Three of these isolate a 3 kg wiper drive from a car's body, so 600,000 are needed a year. Each is fitted by hand into a 24 mm hole in a 2.5 mm metal web; at two of the mounts the web lies at the bottom of a 32 mm wide cup. A steel sleeve, 10 mm outside, passes through it for the body bolt. Measured from the web's middle, the sleeve's flange bears at 7.5 mm below and its plain end stands 7 mm above, where a flat body panel lands on it. The panel should press the part lightly before it meets the steel. A blocked blade pushes a mount sideways with up to 200 N. Rain, road salt, frost and ozone are always present.

Rubber has to stand between the web and the other metal here and last outdoors, so I choose EPDM, compression moulded in one piece.

A waist of 24 × 2.5 mm fills the hole and grips the web. The lips are 31 mm across, which leaves 0.5 mm all round in the cup and 3.5 mm of overlap on the web. Their outer edges are rounded by 3 mm, which helps them fold through the hole.

The part is 15 mm high, 7.5 mm each side of the web. The panel therefore squeezes the upper lip by 0.5 mm before it lands on the sleeve. A recess, 19 mm wide and 1.2 mm deep, keeps the rubber next to the sleeve below the sleeve's end, so none is trapped under the panel. The 9.4 mm bore stretches over the 10 mm sleeve and holds it until the bolt goes in.

CAD program (CadQuery, mm):

```python
"""Grommet."""

import cadquery as cq

grommet_d, grommet_h, grommet_round, grommet_recess = 31, 15, 3, (19, 1.2)
grommet_waist = 24
grommet_bore = 9.4
bracket_t = 2.5

r, top, lip, (recess_d, recess_h) = grommet_d / 2, grommet_h / 2, bracket_t / 2, grommet_recess

result = (
    cq.Workplane("XZ")
    .moveTo(grommet_bore / 2, -top)
    .lineTo(r - grommet_round, -top)
    .tangentArcPoint((r, -top + grommet_round), relative=False)
    .lineTo(r, -lip)
    .lineTo(grommet_waist / 2, -lip)
    .lineTo(grommet_waist / 2, lip)
    .lineTo(r, lip)
    .lineTo(r, top - grommet_round)
    .tangentArcPoint((r - grommet_round, top), relative=False)
    .lineTo(recess_d / 2, top)
    .lineTo(recess_d / 2 - recess_h, top - recess_h)
    .lineTo(grommet_bore / 2, top - recess_h)
    .close()
    .revolve(360, (0, 0, 0), (0, 1, 0))
)
```
